An intermediate gear in a micro servo turns loosely on a steel shaft of 0.8 mm. Heights are from its lower face. A shaft collar, 1.1 mm across, ends at -0.03 mm; a nylon washer, 1.6 mm across with a 0.85 mm bore, has its underside at 2.52 mm.

Both mating gears turn on one parallel axis, 4.125 mm away, and all teeth are module 0.15. The driver has 10 teeth at 20 degrees, shifted out 0.5 module, from -0.2 to 0.87 mm; reduce by 4.5. The driven wheel has 44 teeth at 25 degrees, shifted in 0.25 module, from 0.9 to 2.3 mm; reduce by 4. The driver's own large wheel sweeps below -0.2 mm. Case walls stand 3.6 mm from the shaft.

Torque is 2.3 mN m at stall, and speed about 1,300 rpm, with a trace of grease. We make 300,000 a year.

Two large wheels overlap this gear's wheel, one below -0.2 mm and one from 0.9 mm. So the 45-tooth wheel is 0.7 mm thick and clears each by 0.2 mm. It is 6.93 mm across. The 11-tooth pinion continues to 2.49 mm, 0.03 mm under the washer.

Acetal runs well on steel with little grease. At stall the pinion carries 2.3 / 0.825 = 2.8 N.

The hard part to mould is the sleeve between bore and pinion roots: 0.26 mm thick and 1.8 mm long. I feed it through a diaphragm across the bore at the pinion's end, so it fills first and evenly. A drill then removes the diaphragm and leaves a relief 0.9 mm across and 0.25 mm deep. The relief's wall stands 0.05 mm off the shaft, but two drilled edges do not keep clear: the rim runs under the washer, whose bore is only 0.85 mm, and the floor ends at the running bore, 0.01 mm from the shaft. Both must be deburred after drilling. Below the relief, the 0.82 mm running bore stays as moulded.

CAD program (CadQuery, mm):

```python
"""Second gear."""

import math
import cadquery as cq

UPPER_SEAM = 10.9
STAGES = [(8, 45, 0.15, 20, 0.75, 0.75, 1.25),
          (10, 45, 0.15, 20, 0.5, 0.95, 1.1),
          (11, 44, 0.15, 25, 0.25, 1.0, 1.1),
          (9, 24, 0.25, 25, 0.3, 0.95, 1.0)]
TIP_CLEARANCE = 0.03
FLANK_SPARE = 0.06  # along the line of action, beyond the first contact
BACKLASH = 0.015  # taken off the wheels' teeth; play and swelling only add to it
CENTRES = [(pinion + wheel) * module / 2 for pinion, wheel, module, *_ in STAGES]
MESH_SIDES = (0, 0, 180, 0)  # the way from each pinion to its wheel
RUN = 0.02  # of the bore on its shaft, on the diameter; a ground core pin holds the bore to 0.01
GAP = 0.1
LEAD_IN = 0.1
END_PLAY = 0.03  # at each thrust face
POT_SHAFT_D = 0.8
WASHER_T = 0.2
FACES, WHEEL_GAP = (0.7, 0.7, 1.4, 2.2), 0.2
FIRST_Z, SECOND_Z, THIRD_Z, OUTPUT_Z = (UPPER_SEAM + GAP + sum(FACES[:k]) + k * WHEEL_GAP for k in range(4))
HUB_RECESS = 0.25
RELIEF_D = 0.9
RELIEF_DEPTH = 0.25
WASHER_Z = OUTPUT_Z + HUB_RECESS - END_PLAY - WASHER_T


def polar(radius, degrees):
    return cq.Vector(radius * math.cos(math.radians(degrees)), radius * math.sin(math.radians(degrees)), 0)


def teeth(stage, pinion):
    """Involute outline, with fully rounded roots, of a stage's pinion (a tooth toward its wheel) or wheel (a gap toward its pinion)."""
    pinion_teeth, wheel_teeth, module, pressure_angle, shift, *addenda = STAGES[stage]
    count, shift, backlash = (pinion_teeth, shift, 0) if pinion else (wheel_teeth, -shift, BACKLASH)
    addendum, mate_addendum = addenda if pinion else addenda[::-1]
    pressure = math.radians(pressure_angle)
    pitch_r = module * count / 2
    base_r, tip_r = pitch_r * math.cos(pressure), pitch_r + module * (shift + addendum)
    root_r = pitch_r + module * (shift - mate_addendum) - TIP_CLEARANCE
    mate_r = CENTRES[stage] - pitch_r
    mate_reach = math.sqrt((mate_r + module * (mate_addendum - shift)) ** 2 - (mate_r * math.cos(pressure)) ** 2)
    foot_r = math.hypot(base_r, max(CENTRES[stage] * math.sin(pressure) - mate_reach - FLANK_SPARE, 0))
    thickness = module * (math.pi / 2 + 2 * shift * math.tan(pressure)) - backlash

    def half_angle(r):
        roll = math.acos(min(base_r / r, 1))
        return math.degrees(thickness / (2 * pitch_r) + math.tan(pressure) - pressure - math.tan(roll) + roll)

    step, edges = 360 / count, []
    radii = [foot_r + (tip_r - foot_r) * (k / 5) ** 1.5 for k in range(6)]

    def flank(middle, side):
        return cq.Edge.makeSpline([polar(r, middle + side * half_angle(r)) for r in radii])

    for k in range(count):
        middle = MESH_SIDES[stage] + (step * k if pinion else 180 + step * (k + 0.5))
        front, back, following = flank(middle, -1), flank(middle, 1), flank(middle + step, -1)
        land = cq.Edge.makeThreePointArc(front.endPoint(), polar(tip_r, middle), back.endPoint())
        root = cq.Edge.makeSpline(
            [back.startPoint(), polar(root_r, middle + step / 2), following.startPoint()],
            tangents=[back.tangentAt(0) * -1, following.tangentAt(0)],
        )
        edges += [front, land, back, root]
    # Each gap's flanks and root join into one smooth curve
    return cq.Face.makeFromWires(cq.Wire.assembleEdges(edges)).clean()


stage = 1
height = WASHER_Z - END_PLAY - SECOND_Z
shaft_d = POT_SHAFT_D

wheel = cq.Workplane("XY").add(teeth(stage, pinion=False)).extrude(FACES[stage])
pinion = (
    cq.Workplane("XY")
    .add(teeth(stage + 1, pinion=True))
    .extrude(height - FACES[stage])
    .translate((0, 0, FACES[stage]))
)

gear = wheel.union(pinion).cut(cq.Workplane("XY").circle((shaft_d + RUN) / 2).extrude(height))
gear = gear.faces("<Z").edges(cq.selectors.RadiusNthSelector(0)).chamfer(LEAD_IN / 2)

# Relief left by the drill that takes out the diaphragm gate; its rim lies in the thrust face
relief = cq.Workplane("XY", origin=(0, 0, height)).circle(RELIEF_D / 2).extrude(-RELIEF_DEPTH)

result = gear.cut(relief)
```
